- A gas cylinder helps to lift a robot's arm. One of these at each end joins it to a pin, about which it swings.
- Datum: the pin's centre.
- Bearing on the pin: sealed spherical roller, 50 × 110 × 45, centred in the fork.
- The fork is 80 mm wide inside. Its cast walls may be a few millimetres off.
- The cylinder's end: an M24 × 2 stud, 30 mm long, behind a flat shoulder 102 mm from the pin. The shoulder is 63 mm across at one end of the cylinder and 70 at the other.
- Load: always a push toward the pin, 58 to 79 kN in normal work and 108 kN at worst.
- Open to dirt and wash water.
- Two per robot, 400 a year.

The cylinder only ever pushes, so the force runs straight from the shoulder through the neck into the bearing. The metal belongs there. Round the far side a 9 mm wall is enough, since it only keeps the bearing's ring in shape; the outside radius is 64 mm.

The neck ends in a face 68 × 70 mm, flat over the middle 60. The smaller shoulder presses on it with 108 kN over about 2,600 mm², or 42 MPa, which C45 takes easily. The stud merely holds the parts together. Its hole stops about 4 mm short of the bearing's bore.

The block is 70 mm thick, which leaves 5 mm at each side in the uneven fork. The bearing is pressed in from one side against a shoulder, and a circlip groove closes the other side.

With straight sides and one outline, the eye is milled from a block without a forging die. The seat is bored to size, because the bearing's press fit depends on it, and a hone would need a relief at the shoulder. The seat, the neck's face and the thread stay bare, and the rest is painted.

CAD program (CadQuery, mm):

```python
"""Balancer eye."""

import math
import cadquery as cq

LEAD = 1
HEAVY_PRESS = 0.05
TAP_DRILL = {3: 2.5, 4: 3.3, 5: 4.2, 6: 5, 8: 6.8, 10: 8.5, 12: 10.2, 16: 14, 20: 18.5, 24: 22, 42: 40.5}
DRILL_POINT = math.tan(math.radians(31))

BEARINGS = {"6003": (17, 35, 10), "6004": (20, 42, 12), "6007": (35, 62, 14), "6008": (40, 68, 15), "6011": (55, 90, 18), "6012": (60, 95, 18), "BS2-2210": (50, 90, 28), "BS2-2310": (50, 110, 45),
            "6803": (17, 26, 5), "6807": (35, 47, 7), "6813": (65, 85, 10), "6820": (100, 125, 13), "6903": (17, 30, 7), "6908": (40, 62, 12), "6911": (55, 80, 13), "6914": (70, 100, 16)}
EYE_WIDTH = 70
EYE_R = 64
EYE_NECK = 102
STUD = (24, 30)

EYE_BEARING = "BS2-2310"
EYE_BORE, EYE_RING = BEARINGS[EYE_BEARING][1:]
EYE_SEAT = (EYE_WIDTH + EYE_RING) / 2
EYE_CLIP = (112.6, EYE_RING / 2, 2.65)  # groove, z, width: a light ring, 110 x 2.5; DIN 472's is 4 thick and does not fit. Its groove starts at z

# The outline runs anticlockwise round the eye and the two corners of the neck
corner_x, corner_y, corner_r = EYE_NECK - 4, 30, 4
angle = math.atan2(corner_y, corner_x) + math.acos((EYE_R - corner_r) / math.hypot(corner_x, corner_y))
eye_x, eye_y = EYE_R * math.cos(angle), EYE_R * math.sin(angle)
neck_x, neck_y = corner_x + corner_r * math.cos(angle), corner_y + corner_r * math.sin(angle)
mid_x, mid_y = corner_x + corner_r * math.cos(angle / 2), corner_y + corner_r * math.sin(angle / 2)

eye = (
    cq.Workplane("XY")
    .moveTo(eye_x, -eye_y)
    .lineTo(neck_x, -neck_y)
    .threePointArc((mid_x, -mid_y), (EYE_NECK, -corner_y))
    .lineTo(EYE_NECK, corner_y)
    .threePointArc((mid_x, mid_y), (neck_x, neck_y))
    .lineTo(eye_x, eye_y)
    .threePointArc((-EYE_R, 0), (eye_x, -eye_y))
    .close()
    .extrude(EYE_WIDTH / 2, both=True)
)

# Bearing seat with its lead, and the smaller bore below the shoulder
seat = cq.Workplane("XY", origin=(0, 0, EYE_WIDTH / 2)).circle((EYE_BORE - HEAVY_PRESS) / 2).extrude(-EYE_SEAT)
eye = eye.cut(seat)
eye = eye.faces(">Z").edges(cq.selectors.RadiusNthSelector(1)).chamfer(LEAD)
shoulder_bore = (
    cq.Workplane("XY", origin=(0, 0, -EYE_WIDTH / 2))
    .circle((EYE_BORE - 12) / 2)
    .extrude(EYE_WIDTH - EYE_SEAT + 1)
)
eye = eye.cut(shoulder_bore)

# Circlip groove
groove, groove_z, groove_width = EYE_CLIP
eye = eye.cut(cq.Workplane("XY", origin=(0, 0, groove_z)).circle(groove / 2).extrude(groove_width))

# Tapped hole for the stud
tap_r, drill_r = STUD[0] / 2, TAP_DRILL[STUD[0]] / 2
thread_end, drill_end = EYE_NECK - STUD[1] - 3, EYE_NECK - STUD[1] - 6
stud_hole = (
    cq.Workplane("XY")
    .polyline([
        (EYE_NECK + 1, 0),
        (EYE_NECK + 1, tap_r),
        (thread_end, tap_r),
        (thread_end, drill_r),
        (drill_end, drill_r),
        (drill_end - drill_r * DRILL_POINT, 0),
    ])
    .close()
    .revolve(360, (0, 0, 0), (1, 0, 0))
)
eye = eye.cut(stud_hole)

result = eye
```
